A prosthetic hand needs a cover for its back that carries the camera and ties the hand to the wrist. In mm from the middle of the wrist seam (x to the elbow, y to the little finger, z outward), it meets the palm's rim at z 60 from y -41 to 47.8, notches 3.4 deep in both palm sides at x -22.25 to -13.75, and pads at (-45, -16.5) and (-28, 26.6), z 37; the 59 x 22 camera is centred at (-27.5, 4), z 77, with screws at x -21.5, y -13 and 16; and an M4 cross bolt at x 13.5, z 77.5 joins it to wrist ears 10 apart and carries 55 N along x when the wearer leans. Finger tails 20.4 wide sweep 22 round pivots at (-74, -28.8), (-83.5, -6.7), (-67, 15.4) and (-54.5, 37.5), z 60; the little finger's servo, its case 12.2 wide, runs from 13.9 to 42.9 behind that finger's pivot, turned 2.5 degrees toward the little finger's side, and reaches z 66, or z 70.6 at its upper ear and screw, 21.4 to 25.7 behind the pivot; indoor use, 20 a year.

The cover is a 2 mm PETG shell, printed with its posts upward, on the lug and on support under the camera seat and the roof round it, which hang 6 mm and more above the bed.

The bolt's 55 N sets the structure. A lug 9.5 mm wide fills the gap between the ears with 0.25 mm a side, and a 6 mm rib runs forward from it under the camera's seat. Tongues 8 mm long drop into the notches in the palm's sides, with 0.25 mm of play at each end. Left in the middle of that play, the plate would bend its posts first: 6.4 mm thick and free over 29.5 mm, with E at 2000 MPa, the two take up to 12EI/L³ x 0.25 x 2 = 38 N of the 55, at 11 MPa. So the plate is pushed toward the elbow until its tongues bear, which the 3.4 mm holes round the posts' 2.9 mm screws just allow, and only then are these screws tightened. The force along the hand then goes into the palm's walls and hardly bends the posts.

Two posts, 6.4 mm thick, reach down to the pads at z 37 and take screws from below, so no screw shows on the back. They widen to about 12 mm where they meet the roof.

The front edge is scalloped round the four finger tails, which need room as the fingers open and close. The camera is screwed from inside through 2.5 mm holes. A shallow round hollow lies in front of it.

The model, in CadQuery:

```python
"""Back plate. Back of the hand, scalloped round the knuckles, with the camera's seat and the wrist lug."""

import math
import cadquery as cq

WALL = 2
SMALL_CLEAR = 2.5
LARGE_PILOT = 2.3
SERVO_NEAR = 6
SERVO_HEIGHT = 29
FLANGE_TOP = 7.5
BEVEL_NOSE = 13.9                           # base axis to the finger servo's boss
FINGER_PITCH, INDEX_Y, KNUCKLE_Z = 22.1, -28.8, 60
LITTLE_AT, LITTLE_FAN = (-54.5, INDEX_Y + 3 * FINGER_PITCH, KNUCKLE_Z), 2.5
FOOT_DEPTH = 23
SEAM_Z = 60
THUMB_SIDE = -41
LITTLE_SIDE = 47.8
PALM_CORNERS = [(-11.5, THUMB_SIDE), (0, -33.5), (0, 33.5), (-10.8, LITTLE_SIDE)]
PLATE_ROWS = [(x, THUMB_SIDE, LITTLE_SIDE, 44, top, 4, SEAM_Z - 0.4) for x, top in ((-70, 75.6), (-46, 76.6), (-22, 76.4), (1, 74.4))]
SCALLOPS = [(-55, THUMB_SIDE - 1), (-54, -37), (-49, -28, 14), (-48, -16.3, 1.5), (-65, -16.3, 1), (-62.8, -5.5, 22), (-65, 4.6, 1), (-48, 4.6),
            (-44.5, 15, 16), (-48.5, 25.6), (-50, 27.1), (-38, 27.1), (-27.5, 30, 4), (-29.6, 44), (-29.6, LITTLE_SIDE + 1)]
PLATE_POSTS, POST_D, PAD_Z = [(-45, -16.5), (-28, 26.6)], 6.6, KNUCKLE_Z - FOOT_DEPTH
TONGUES = (-22, -14, 3)                     # from, to and depth; they lead the lug's pull from the back plate into the palm's sides
CAMERA_AT = (-27.5, 4, 77)
CAMERA_SCREWS = (-17, 12)
LUG_HALF = 4.75
BOLT_AT = (13.5, 77.5)
SCOOP, SCOOP_R = (-47, -4, 75.9), 45                                            # the hollow in front of the camera: its lowest point and radius
PLATE_SEAM = (-16, 22.3)
SEAM_LINE = (0.6, 0.4)
FLANGE_X = BEVEL_NOSE + FLANGE_TOP


def outline(plane, *corners):
    """A polygon on a workplane; a third number rounds that corner."""
    points, ends = [cq.Vector(c[0], c[1]) for c in corners], []
    for k, corner in enumerate(corners):
        here, r = points[k], corner[2] if len(corner) > 2 else 0
        if not r:
            ends.append((here,))
            continue
        a = (points[k - 1] - here).normalized()
        b = (points[(k + 1) % len(points)] - here).normalized()
        half = a.getAngle(b) / 2
        reach = r / math.tan(half)
        ends.append((here + a * reach, here + (a + b).normalized() * (r / math.sin(half) - r), here + b * reach))
    plane = plane.moveTo(ends[0][-1].x, ends[0][-1].y)
    for end in ends[1:] + ends[:1]:
        plane = plane.lineTo(end[0].x, end[0].y)
        if len(end) > 1:
            plane = plane.threePointArc((end[1].x, end[1].y), (end[2].x, end[2].y))
    return plane.close()


def along_y(corners, y0, y1):
    """Extrudes an outline drawn in x and z."""
    return outline(cq.Workplane("XZ", origin=(0, y0, 0)), *corners).extrude(y0 - y1)


def along_z(corners, z0, z1):
    return outline(cq.Workplane("XY", origin=(0, 0, z0)), *corners).extrude(z1 - z0)


def block(x0, x1, y0, y1, z0, z1):
    return cq.Workplane("XY", origin=(x0, y0, z0)).box(x1 - x0, y1 - y0, z1 - z0, centered=False)


def section(x, y0, y1, z0, z1, n, mid):
    """The outline across x: y0 to y1 wide at height mid, z0 to z1 high; n is 2 for an ellipse and more for a fuller one."""
    y, half, edges = (y0 + y1) / 2, (y1 - y0) / 2, []
    for high in (z1 - mid, z0 - mid):
        fine = []
        for k in range(401):
            t = k * math.pi / 400
            across = math.copysign(abs(math.cos(t)) ** (2 / n), math.cos(t))
            up = math.sin(t) ** (2 / n) if 0 < k < 400 else 0
            fine.append(cq.Vector(x, y + half * across, mid + high * up))
        run = [0]
        for a, b in zip(fine, fine[1:]):
            run.append(run[-1] + (b - a).Length)
        points = [fine[0]]
        for k in range(1, 12):
            s = run[-1] * k / 12
            i = sum(r <= s for r in run) - 1
            points.append(fine[i] + (fine[i + 1] - fine[i]) * ((s - run[i]) / (run[i + 1] - run[i])))
        points.append(fine[-1])
        ways = [cq.Vector(0, 0, math.copysign(run[-1] / 12, way * high)) for way in (1, -1)]
        edges.append(cq.Edge.makeSpline(points, tangents=ways, parameters=list(range(13)), scale=False))
    return cq.Wire.assembleEdges(edges)


def skin(rows, wall=0, past=0):
    """A smooth body through rows; with a wall, the room inside it, which runs past both ends."""
    reach = {0: -past, len(rows) - 1: past}
    wires = [section(x + reach.get(k, 0), y0 + wall, y1 - wall, z0 + wall, z1 - wall, n, mid - wall / 4)
             for k, (x, y0, y1, z0, z1, n, mid) in enumerate(rows)]
    return cq.Workplane(obj=cq.Solid.makeLoft(wires))


def palm_plan(inset=0, heel=0):
    """Plan of palm and back plate, with the heel's two cut corners."""
    (xa, ya), (_, yb), (_, yc), (xd, yd) = PALM_CORNERS

    def slant(x0, y0, y1, x):
        return y0 + (y1 - y0) * (x - x0) / -x0

    low, high = inset * math.hypot(1, (yb - ya) / xa), -inset * math.hypot(1, (yc - yd) / xd)
    return [(-100, slant(xa, ya, yb, -100) + low), (-heel, slant(xa, ya, yb, -heel) + low, 3),
            (-heel, slant(xd, yd, yc, -heel) + high, 5), (-100, slant(xd, yd, yc, -100) + high)]


def camera_plan(grow=0):
    """Footprint of the camera: straight along its back, its ends swept round to the front."""
    return [(11 + grow, -29.5 - grow, 2), (11 + grow, 29.5 + grow, 2), (-11 - grow, 27 + grow, 9), (-11 - grow, -26 - grow, 9)]


def seam_line(rows, x0, x1, y):
    """The fine groove of a seam that runs along the top of a shell."""
    return block(x0, x1, y - SEAM_LINE[0] / 2, y + SEAM_LINE[0] / 2, SEAM_Z + 2, 90).cut(skin(rows, SEAM_LINE[1], 1))


cx, cy, cz = CAMERA_AT
camera_holes = [(cx + 6, cy + y) for y in CAMERA_SCREWS]
seam = seam_line(PLATE_ROWS, PLATE_SEAM[0], 1, PLATE_SEAM[1])

room = skin(PLATE_ROWS, WALL, 1).intersect(along_z(palm_plan(WALL, WALL), 0, 90))
for x, y in PLATE_POSTS:
    room = room.cut(
        cq.Workplane("XZ", origin=(x, y, 0))
        .polyline([(0, 0), (POST_D / 2, 0), (POST_D / 2, 66.5), (6.5, 75.5), (0, 75.5)])
        .close()
        .revolve(360, (0, 0), (0, 1))
    )
room = room.cut(along_y([(-40, 74), (-30, 70.5), (0, 70.5), (0, 80), (-40, 80)], -1.5, 4.5))      # rib under camera and lug
room = room.cut(cq.Workplane("XY", origin=(0, 0, cz - 3.6)).pushPoints(camera_holes).circle(3.5).extrude(90 - cz + 3.6))

plate = (
    skin(PLATE_ROWS)
    .cut(block(-80, 5, -50, 55, 0, SEAM_Z))
    .cut(seam)
    .cut(cq.Workplane("XZ", origin=(SCOOP[0], SCOOP[1], SCOOP[2] + SCOOP_R)).sphere(SCOOP_R))
    .union(along_z(camera_plan(-0.4), cz - 4.5, cz).translate((cx, cy, 0)))
    .intersect(along_z(palm_plan(), 0, 90))
    .union(along_y([(-15, 73), (-15, 76.2), (-5, 83, 16), (22.5, 83, 4), (22.5, 72.6, 3), (-1, 72.6)], -LUG_HALF, LUG_HALF))
    .cut(room)
    .cut(along_z([*SCALLOPS, (-90, LITTLE_SIDE + 1), (-90, THUMB_SIDE - 1)], 0, 90))
)

# room for the little finger's servo
plate = plate.cut(
    block(FLANGE_X, BEVEL_NOSE + SERVO_HEIGHT + 0.4, -6.5, 6.5, -1, SERVO_NEAR + 0.4)
    .rotate((0, 0, 0), (0, 0, 1), LITTLE_FAN)
    .translate(LITTLE_AT)
)

# posts down to the palm's floor
plate = plate.union(
    cq.Workplane("XY", origin=(0, 0, PAD_Z)).pushPoints(PLATE_POSTS).circle(POST_D / 2 - 0.1).extrude(SEAM_Z + 1 - PAD_Z)
)

x0, x1, depth = TONGUES
for y in (THUMB_SIDE, LITTLE_SIDE - WALL):
    tongue = [(x0, SEAM_Z - depth, 1), (x1, SEAM_Z - depth, 1), (x1, SEAM_Z + 1), (x0, SEAM_Z + 1)]
    plate = plate.union(along_y(tongue, y + 0.1, y + WALL - 0.1))

result = (
    plate
    .cut(cq.Workplane("XZ", origin=(0, -LUG_HALF, 0)).moveTo(*BOLT_AT).circle(4.5 / 2).extrude(-2 * LUG_HALF))
    .cut(cq.Workplane("XY", origin=(0, 0, PAD_Z)).pushPoints(PLATE_POSTS).circle(LARGE_PILOT / 2).extrude(8.5))
    .cut(cq.Workplane("XY", origin=(0, 0, cz)).pushPoints(camera_holes).circle(SMALL_CLEAR / 2).extrude(-5))
)
```
